A spray gun's air valve has a 3 mm stem that slides out through a brass housing. An O-ring seals the stem, and this part closes the recess that the O-ring is dropped into. Depths are from the housing's outer end, which is 13.8 mm across.

- Thread M7 × 0.75, tapped 7.1 mm deep in a 6.3 mm bore that ends at 8.3 mm.
- The bore then narrows to the O-ring's recess: 5.6 mm across from 9.1 mm, with its floor at 11.3 mm.
- The O-ring is 2.8 × 1.5 mm and needs 2 mm of length, as it may swell.
- The stem is put in afterwards, from the inner end, and slides 8.4 mm. The trigger comes no nearer than 10 mm to the housing.
- Air at 7 bar pushes the O-ring outward with 12 N.
- Gun wash and paint mist reach the outside. The O-ring must be replaceable.
- 10,000 a year.

The O-ring could be forced into a closed groove 5.6 mm across, but it is small and easily cut. A screwed retainer lets it drop in whole and come out again.

It is turned from brass and chromed against gun wash. The 5.4 mm nose reaches 9.3 mm deep, which leaves the O-ring exactly 2 mm. The depth is set by the 12 mm head landing on the housing, not by feel. A relief under the head lets the M7 thread run out, so that the head sits flat.

The 3.2 mm bore clears the stem by 0.1 mm all round: close enough to back up the O-ring, without guiding the stem a second time. The load is only 12 N, so 5 mm of thread is ample. As the stem goes in later, a plain screwdriver slot, 1.5 mm wide and 1.2 mm deep, can run across the bore.

The part in CadQuery (millimetres):

```python
"""Seal retainer. The outer end of the housing (the cage) is at z = 7, and z points outward: a depth in the housing is 7 - z."""

import cadquery as cq

CAGE_TOP = 7
STEM_GROOVE, RETAINER_THREAD, RETAINER_TOP = (5.6, -4.3, 2), (7, 0.75, 0.7, 5.7), 9.5  # the stem's O-ring drops into an open bore, which the retainer shuts
RETAINER = [(5.4, sum(STEM_GROOVE[1:])), (5.4, -0.1), (7, RETAINER_THREAD[2] + 0.5), (7, CAGE_TOP), (12, CAGE_TOP), (12, 8.8), (10.6, RETAINER_TOP)]
RETAINER_RELIEF, RETAINER_BORE = (5.9, RETAINER_THREAD[3], 1.3), 3.2
RETAINER_SLOT = (9.5, 1.5, 1.2)  # for a screwdriver: length, width, depth


def spin(profile):
    """Revolves a profile, closed along its axis."""
    points = [(0, profile[0][1]), *[(d / 2, z) for d, z in profile], (0, profile[-1][1])]
    return cq.Workplane("XZ").polyline(points).close().revolve(360, (0, 0, 0), (0, 1, 0))


def groove(d, z, width):
    return cq.Workplane("XY", origin=(0, 0, z)).circle(d).circle(d / 2).extrude(width)


slot = (
    cq.Workplane("XY", origin=(0, 0, RETAINER_TOP))
    .slot2D(*RETAINER_SLOT[:2])
    .extrude(-RETAINER_SLOT[2])
)

retainer = (
    spin(RETAINER)
    .cut(groove(*RETAINER_RELIEF))
    .faces(">Z")
    .workplane(origin=(0, 0, RETAINER_TOP))
    .hole(RETAINER_BORE)
    .cut(slot)
)

result = retainer
```
